- Job: hold a rack server's sliding cover shut, open it by finger, and draw it closed over its last 2 mm or more.
- Datum: the hinge axis, a 2 mm coiled spring pin pressed in across the cover. It is 2.09 mm when free, and its grip in a 2 mm hole holds the lever where it is left.
- Pocket in the cover: 16 mm wide at the top, 15.5 at its floor; from 77.5 in front of the axis to 4 behind; floor 4.1 below. The cover's top is 3.2 above the axis, and nothing may stand over it when shut.
- Floor slot: 9 wide, from 77.2 to 66 in front.
- Fixed post, rising through the slot: 5 mm diameter, centre 70 in front, top 3.1 below the axis. Its upper 0.7 tapers to 3.6 mm diameter.
- The cover opens rearward, rising at 30° as it slides. Assume a 50 N pull on it while latched.
- Swing: at least 60° upward.
- Indoor, warm air; flame-retardant.
- 200,000 a year.

The lever has to be thin, stiff and flush, so I mould it in 30% glass-filled PBT, in a flame-retardant V-0 grade. The mould parts along the middle, and a slide forms the top.

The plate is 15 mm wide and 2.6 thick. A 10 x 22 mm opening lets a fingertip reach under its edge. A 3 mm wide rib below stiffens the plate toward the hinge.

A claw 6 mm wide passes through the floor slot and stops 0.2 mm in front of the post. Its tip slopes back 1.8 mm; with the post's 0.7 mm taper, closing draws the cover 2.5 mm. A 14.6 mm wide foot beside the claw lands on the pocket floor and sets the closed height. The rib's underside is 3.8 mm below the axis, 0.3 higher than the floor. A rib reaching the full 4.1 mm would touch first, because the foot's draft takes about 0.05 mm off it where it meets the floor beside the slot.

The 50 N acts about 7 mm below the middle of the plate's thickness. The 5 mm of width left beside the opening bends at 50 x 7 / (5 x 2.6² / 6) = 62 MPa, about half its strength. The post pushes about 5 mm below the axis and 73 mm in front, so the load tends to lift the lever slightly. Friction above 5 / 73 = 0.07 holds it; there is no second catch.

CAD program (CadQuery, mm):

```python
"""Latch lever. The hinge axis runs along x at y = 316, z = 84.1; y points rearward and z up."""

import cadquery as cq

HEIGHT = 87.3
PLAY = 0.2
STUD_NECK = 5
LATCH_Y = (238.5, 320)
LATCH_W = 16
LATCH_PIVOT = (316, 84.1)
POST_Y = 246
LATCH_T = 2.6
LATCH_FLOOR = 80
FINGER_WELL = (247, 269)
PIN_D = 2
DRAFT = 0.6


def rect(u0, u1, v0, v1):
    return [(u0, v0), (u1, v0), (u1, v1), (u0, v1)]


def pad_both(half, corners):
    """Drafted both ways from a parting in the middle."""
    return cq.Workplane("YZ").polyline(corners).close().extrude(half, both=True, taper=DRAFT)


(y, z), half, claw = LATCH_PIVOT, LATCH_W / 2 - 0.5, POST_Y - STUD_NECK / 2 - PLAY

# plate, and the pivot lug that hangs below its end
plate = pad_both(half, rect(LATCH_Y[0] + 2, y + 3, HEIGHT - LATCH_T, HEIGHT + 1))
lug_top = HEIGHT - LATCH_T + (HEIGHT - LATCH_T) - (z - 2.8)
lug = pad_both(half, [(y - 4.5, lug_top), (y - 1.5, z - 2.8), (y + 1.5, z - 2.8), (y + 3, z - 1), (y + 3, lug_top)])

# flat top, sloping down past the pivot
top = (
    cq.Workplane("YZ")
    .polyline([(LATCH_Y[0], HEIGHT), (y + 1.4, HEIGHT), (y + 4, z + 0.6), (y + 4, HEIGHT + 2), (LATCH_Y[0], HEIGHT + 2)])
    .close()
    .extrude(half, both=True)
)

finger_well = (
    cq.Workplane("XY", origin=(0, sum(FINGER_WELL) / 2, HEIGHT - LATCH_T))
    .rect(10, FINGER_WELL[1] - FINGER_WELL[0])
    .extrude(LATCH_T)
    .edges("|Z")
    .fillet(3)
)

spine = FINGER_WELL[1] + 8
under = LATCH_FLOOR + 0.3  # keeps the rib off the pocket floor, so that the foot lands first
rib = pad_both(1.5, [(spine, under), (spine + 6, under), (y - 2, z - 1), (y - 2, HEIGHT - 1.5), (spine, HEIGHT - 1.5)])
foot = pad_both(half - 0.2, rect(claw - 2.6, claw - 0.2, LATCH_FLOOR, HEIGHT - 1))
hook = pad_both(3, [(claw - 2.8, 76.5), (claw - 1.8, 76.5), (claw, 79), (claw, HEIGHT - 1), (claw - 2.8, HEIGHT - 1)])
pin = cq.Workplane("YZ").center(y, z).circle(PIN_D / 2).extrude(half, both=True)

result = (
    plate.union(lug)
    .cut(top)
    .cut(finger_well)
    .union(rib)
    .union(foot)
    .union(hook)
    .cut(pin)
)
```
